Loops of an 18 mm charging lead hang over a curved sheet saddle on the end of a cart, and this part must keep them from sliding off its open end. The saddle is 2 mm thick with an outer radius of 200 mm about a level axis, spans 72° evenly about the top, and is welded by its end to this part's rear face. People lift the lead off and on by hand and brush past the part; nothing limits its height, and 25 are needed a year.

A loop lifted carelessly rides up by one or two thicknesses of lead. The plate's crest stands 75 mm above the saddle, four times the lead's 18 mm, yet a hand can still lift the loops over it.

The lower edge is an arc of 194 mm radius, 4 mm inside the saddle's inner surface, so the weld has plate on both sides of the joint. The upper edge is one arc of about 130 mm radius that runs down to a width of 260 mm, wider than the saddle's 235 mm chord. There are no corners at the top to catch sleeves or the lead. The two lower corners stand 12 mm out past the saddle's ends and are rounded to a 5 mm radius. Left nearly square, they would catch a sleeve or scratch a hand; tumbling only dulls such corners.

Seven 8 mm holes follow the upper edge.

It is laser-cut from 3 mm DC01 and tumbled to take the sharpness off the edges that hands touch, then welded and coated with the saddle.

The model, in FreeCAD:

```python
"""Hanger front."""

import math
import FreeCAD as App
import Part
from FreeCAD import Vector

r = 200
half = 130
crest = 75
t = 3
wrap = 72
holes = 7
hole = 8
hole_r = 118
corner = 5


def polar(r, angle, z=0):
    return Vector(r * math.cos(math.radians(angle)), r * math.sin(math.radians(angle)), z)


x, y, _ = polar(r - 6, 88 - wrap / 2)
outline = Part.Wire([
    Part.Arc(Vector(-x, y, 0), Vector(0, r - 6, 0), Vector(x, y, 0)).toShape(),
    Part.LineSegment(Vector(x, y, 0), Vector(half, y, 0)).toShape(),
    Part.Arc(Vector(half, y, 0), Vector(0, r + crest, 0), Vector(-half, y, 0)).toShape(),
    Part.LineSegment(Vector(-half, y, 0), Vector(-x, y, 0)).toShape(),
])
plate = Part.Face(outline).extrude(Vector(0, 0, t))

center = Vector(0, r + crest - half, 0)
for i in range(holes):
    angle = 15 + i * 150 / (holes - 1)
    plate = plate.cut(Part.makeCylinder(hole / 2, t + 2, center + polar(hole_r, angle, -1)))

solid = plate.Solids[0]
corners = [e for e in solid.Edges if abs(abs(e.CenterOfMass.x) - half) < 0.001]
result = solid.makeFillet(corner, corners)  # they stand out past the saddle, where people brush past

Part.show(result)
```
